A transformer's neutral is bonded to its earth bar by this piece, which the electrician takes off, from the front, where the neutral is earthed elsewhere. The datum is an M8 threaded hole in the neutral terminal's front face. The earth bar's front face is 27 further forward, with its M8 hole 70 to the right and 43 down. The bar's tail runs backward from that face, its left side 46 to the right of the datum, and the first cable lug on the bar starts at 92. Both holes may be 1 mm out of place. The electrical code asks for a conductor at least equal to 33.6 mm² of copper. 300 a year.

The code's 33.6 mm² is met by copper 25 x 2, which has 50 mm² between the bolt holes. Beside a hole 30 remain, where the clamped terminal carries part of the current. At 2 thick it is easily folded and lies flat under a bolt.

The two faces differ in all three directions. An L-shaped arm on the neutral's face takes up the 43 of height. A step then brings the link forward by 27, and a flat end lies on the earth bar. The step's right face is at 39, which leaves 7 to the bar's tail. The end stops at 82, about 9 short of the first cable lug.

Both holes are 10 for M8 bolts, so 1 mm of error at either end is taken up. Both bolts go in from the front. The link is best taken off before the load's cables are fitted, since one of them passes over a bolt. It is laser cut, folded, deburred and tinned, so that its contact faces stay sound.

The part in build123d (millimetres):

```python
"""Neutral link. Bonds X0, the neutral terminal, to the earth bar with 50 mm2; NEC table 250.102(C)(1) asks 33.6 for 4/0 cable.

x runs forward, y to the right and z up; the brief's datum, the threaded hole in the neutral terminal's face, is at (333, 122, 145)."""

from build123d import *

SHEET = 2
BEND_R = 2
LEG_W = 85
WINDOW_W = 105
LEG_PITCH = LEG_W + WINDOW_W
BAR_W = 25
LEAD_ASIDE = 27
BOARD_X = 325
BOARD_T = 6
BOARD_FRONT_X = BOARD_X + BOARD_T
TERMINAL_T = 2
NEUTRAL_Y = LEG_PITCH / 2 + LEAD_ASIDE
FLAG_R = 3
LINK_T, LINK_Z, LINK_HEEL_Y, LINK_KNEE_Y, LINK_HOLE = 2, 145, 145, 160, 10  # the neutral's bond
EARTH_BAR_Z = 102
EARTH_FACE_X = 360
EARTH_BOND_Y = 192


def folded(points, t=SHEET, r=BEND_R):
    """The section of a sheet t thick, bent at radius r, whose middle runs through points."""
    with BuildSketch() as section:
        with BuildLine():
            FilletPolyline(*points, radius=r + t / 2)
        trace(line_width=t)
    return section.sketch


def patch(u0, u1, v0, v1):
    """A rectangle between its edges."""
    with BuildSketch() as outline:
        with Locations(((u0 + u1) / 2, (v0 + v1) / 2)):
            Rectangle(abs(u1 - u0), abs(v1 - v0))
    return outline.sketch


def discs(places, d):
    """Circles of one diameter."""
    with BuildSketch() as outline:
        with Locations(*places):
            Circle(d / 2)
    return outline.sketch


LINK_BOLTS = [(BOARD_FRONT_X + TERMINAL_T, NEUTRAL_Y, LINK_Z), (EARTH_FACE_X, EARTH_BOND_Y, EARTH_BAR_Z)]

seat = BOARD_FRONT_X + TERMINAL_T
near, far = seat + LINK_T / 2, EARTH_FACE_X + LINK_T / 2
with BuildPart() as link:
    section = folded([(near, LINK_HEEL_Y), (near, LINK_KNEE_Y), (far, LINK_KNEE_Y), (far, EARTH_BOND_Y + BAR_W / 2)], LINK_T, LINK_T)
    extrude(Plane.XY.offset(EARTH_BAR_Z) * section, BAR_W / 2, both=True)
    fillet(link.edges().filter_by(Axis.X).group_by(Axis.Y)[-1], FLAG_R)
    with BuildSketch(Plane.YZ.offset(seat)) as arm:
        add(patch(NEUTRAL_Y - BAR_W / 2, NEUTRAL_Y + BAR_W / 2, EARTH_BAR_Z - BAR_W / 2, LINK_Z + BAR_W / 2))
        add(patch(NEUTRAL_Y, LINK_HEEL_Y, EARTH_BAR_Z - BAR_W / 2, EARTH_BAR_Z + BAR_W / 2))
        fillet(arm.vertices().sort_by(Axis.X)[:-2], FLAG_R)
    extrude(amount=LINK_T)
    for x, y, z in LINK_BOLTS:
        extrude(Plane.YZ.offset(x) * discs([(y, z)], LINK_HOLE), LINK_T, mode=Mode.SUBTRACT)

result = link.part
```
